Upper shell of a laboratory balance: a level deck under the pan, and a display face that slopes down 18° in front of it.

Datum: middle of the crease between them; x across, y rearward, s down the slope.

- Base: rim 207 mm wide, from y −123 to 230. It lies 20 mm below the deck, and 22.5 mm under the display face in front, but nowhere lower than 57 mm below the deck.
- Base screws: M4 at x ±72, y 70 and 160, on posts 2.5 mm below the deck's top; two 2.9 mm tapping screws from below at x ±91, s 118, seats 18 mm under the face.
- Display: 165 × 100 mm at s 80.5. Its frame is 4.5 mm deep, on 0.5 mm sealing tape, with screw bosses at x ±95, s 30 and 129.
- USB-C socket: right side, s 97, 12.5 mm under the face. Its mouth, 8.9 × 3.2 mm outside, stands upright. Two lugs take 2.9 mm tapping screws at x 96, s 89 and 105, 14.5 mm under the face.
- Pan stem: 24 mm, at y 115; nothing may touch it, nor the cross that it carries. The cross's arms run diagonally, to 77 mm each way in x and y, 2 mm above the deck, or 4.5 mm in a recess 47 mm across round the stem.
- A loose spill plate on the deck needs locating. Its side flanks slope at 60° and would meet the deck 173.6 mm apart, measured inside; its front and rear aprons are upright, 179.6 mm apart inside, and end 0.5 mm above the deck. It is centred on the stem.
- Spills, 70% ethanol; 50 N on the screen. An overloaded pan lands on the deck at x ±68, y 47 and 183.
- 4,000 a year.

The shell has a sloping face, a level deck and many bosses, and 4,000 a year pay for a mould. I chose injection-moulded PBT-GF30, which stands ethanol, with 2.5 mm walls.

It is drawn square to the display. The opening, the frame's wells and the screw bosses then release without slides; only the side socket needs one. The deck therefore lies 18° off square to the draw. Its raised features need flanks that lean more than that: 45° on the collar and 30° on the four studs that locate the spill plate. All are hollow below, which keeps the walls even.

The 3 mm collar keeps spills out of the stem's opening, which is about 32 mm wide. The deck's screw holes also follow the draw. At 5.5 mm they still pass an upright M4 screw.

A 0.5 mm upstand round the display carries the frame, so the screws cannot crush the sealing tape. The skirt hangs at least 3 mm over the base's rim, so that drips fall outside.

CAD program (build123d, mm):

```python
"""Housing, drawn square to the display: origin on the crease, y up the slope, so that s is -y.

BENCH brings in level places; their origin lies under the pan stem, 115 behind the crease and 74 below the deck.
"""

import math
from build123d import *

SLOPE, DECK_Z, CREASE_Y = 18, 74, -115
FACE_W, FACE_L, FACE_R, TAIL_L = 212.4, 139, 8, 215
WALL, DRAFT = 2.5, 0.8
SKIRT_Z, NOSE_Z, SKIRT_DEPTH = 51, 10.5, 25.5
FACE = Location((0, CREASE_Y, DECK_Z), (SLOPE, 0, 0))
BENCH = FACE.inverse()
COLLAR_D, COLLAR_H, STUD_PITCH = 32, 3, (164, 170.5)
NOSE_SCREWS, NOSE_SEAT = [(x, -118) for x in (-91, 91)], -18
SOCKET_Y, SOCKET_Z, SOCKET_X, SOCKET_LUG = -97, -12.5, 96, 8
GLASS_T = 2
TAPE_T = 0.5
FRAME_T = 2
FRAME_H = GLASS_T + TAPE_T + FRAME_T
SEAT = FRAME_H + TAPE_T
PANEL_W = 165
PANEL_L = 100
PANEL_Y = -80.5
OPENING = (PANEL_W + 3, PANEL_L + 2)
UPSTAND = (PANEL_W + 6, PANEL_L + 5)
FRAME_SCREWS, WELL_Z = [(x, y) for x in (-95, 95) for y in (-30, -129)], -12
TOWERS = [(x, y) for x in (-72, 72) for y in (-45, 45)]
GUTTER_ANGLE = 60
UP = (Align.CENTER, Align.CENTER, Align.MIN)
DOWN = (Align.CENTER, Align.CENTER, Align.MAX)


def tan(degrees):
    return math.tan(math.radians(degrees))


def at_height(points, z):
    return [(x, y, z) for x, y in points]


def slope_y(z, depth):
    """Where the plane that lies so deep under the display reaches the height z."""
    return CREASE_Y + (z - DECK_Z + depth / math.cos(math.radians(SLOPE))) / tan(SLOPE)


def across(points):
    """A side view (y, z), run right across the product."""
    return Solid.extrude(Face(Wire.make_polygon([(-200, y, z) for y, z in points])), (400, 0, 0))


def peg(d, h, draft=1, mode=Mode.ADD):
    """A drafted boss or core pin, d across at its tip, which lies at the place given; it widens over h, up or down."""
    root = d / 2 + abs(h) * tan(draft)
    if h > 0:
        Cone(d / 2, root, h, align=UP, mode=mode)
    else:
        Cone(root, d / 2, -h, align=DOWN, mode=mode)


SKIRT = [(-300, NOSE_Z), (slope_y(NOSE_Z, SKIRT_DEPTH), NOSE_Z), (slope_y(SKIRT_Z, SKIRT_DEPTH), SKIRT_Z), (200, SKIRT_Z)]


def housing_form(inset):
    """The housing's outer skin, moved in by inset, and open far below the skirt."""
    depth = 110
    grow = depth * tan(DRAFT) - inset
    deck = lambda y: (y, -y * tan(SLOPE) - inset / math.cos(math.radians(SLOPE)))
    with BuildPart() as form:
        with BuildSketch(Plane.XY.offset(-depth)):
            with Locations((0, (TAIL_L - FACE_L) / 2)):
                RectangleRounded(FACE_W + 2 * grow, TAIL_L + FACE_L + 2 * grow, FACE_R + grow)
        extrude(amount=depth + 1, taper=DRAFT)
        add(across([(-200, -SEAT - inset), (inset, -SEAT - inset), deck(inset + 0.1), deck(300), (300, 20), (-200, 20)]), mode=Mode.SUBTRACT)
    return form.part


outside, room, under = housing_form(0), housing_form(WALL), -SEAT - WALL
with BuildPart() as housing:
    add(outside)
    deck = housing.faces().sort_by(SortBy.AREA).filter_by(lambda f: f.normal_at().Y > 0.2 and f.normal_at().Z > 0.5)[-1]
    fillet(deck.edges().filter_by(lambda e: e.center().Y > 1), 1.5)
    add(room, mode=Mode.SUBTRACT)
    add(BENCH * across([*SKIRT, (200, -100), (-300, -100)]), mode=Mode.SUBTRACT)
    with Locations(BENCH):
        # collar that keeps spills out of the pan opening
        with Locations((0, 0, DECK_Z)):
            Cone(COLLAR_D / 2 + 6, COLLAR_D / 2 + 3, COLLAR_H, align=UP)
        with Locations((0, 0, DECK_Z - WALL)):
            Cone(COLLAR_D / 2 + 5, COLLAR_D / 2 + 2, COLLAR_H, align=UP, mode=Mode.SUBTRACT)
        # studs that locate the spill plate
        with Locations((0, 0, DECK_Z)), GridLocations(*STUD_PITCH, 2, 2):
            Cone(4.5, 4.5 - 4 * tan(90 - GUTTER_ANGLE), 4, align=UP)
        with Locations((0, 0, DECK_Z - WALL)), GridLocations(*STUD_PITCH, 2, 2):
            Cone(3, 0.7, 4, align=UP, mode=Mode.SUBTRACT)
    with Locations((BENCH * Pos(0, 0, DECK_Z + COLLAR_H - WALL / 2)).position + (0, 0, -10)):
        peg(COLLAR_D - 1, 20, 2, Mode.SUBTRACT)
    with Locations(*[(BENCH * Pos(x, y, DECK_Z - WALL / 2)).position for x, y in TOWERS]):
        Cylinder(2.75, 8, mode=Mode.SUBTRACT)
    # the display's opening, with an upstand on which its frame bears
    with Locations((0, PANEL_Y, -SEAT)):
        Box(*UPSTAND, TAPE_T, align=UP)
        Box(*OPENING, 3 * WALL, mode=Mode.SUBTRACT)
    # wells for the display frame's bosses
    with Locations(*at_height(FRAME_SCREWS, WELL_Z - 2)):
        peg(10.6, under - WELL_Z + 2)
        Cylinder(1.7, 2, align=UP, mode=Mode.SUBTRACT)
    with Locations(*at_height(FRAME_SCREWS, WELL_Z)):
        peg(7, -WELL_Z, mode=Mode.SUBTRACT)
    # bosses for the nose screws and the side socket
    for places, tip in ((NOSE_SCREWS, NOSE_SEAT), ([(SOCKET_X, SOCKET_Y + s * SOCKET_LUG) for s in (-1, 1)], SOCKET_Z - 2)):
        with Locations(*at_height(places, tip)):
            peg(6.2, under - tip)
        with Locations(*at_height(places, under + 0.5)):
            peg(2.25, tip - under - 0.5, 0.5, Mode.SUBTRACT)
    with BuildSketch(Plane.YZ.offset(FACE_W / 2 - WALL - 1)):
        with Locations((SOCKET_Y, SOCKET_Z)):
            SlotOverall(9.4, 3.7, rotation=90)
    extrude(amount=2 * WALL, mode=Mode.SUBTRACT)

result = housing.part
```
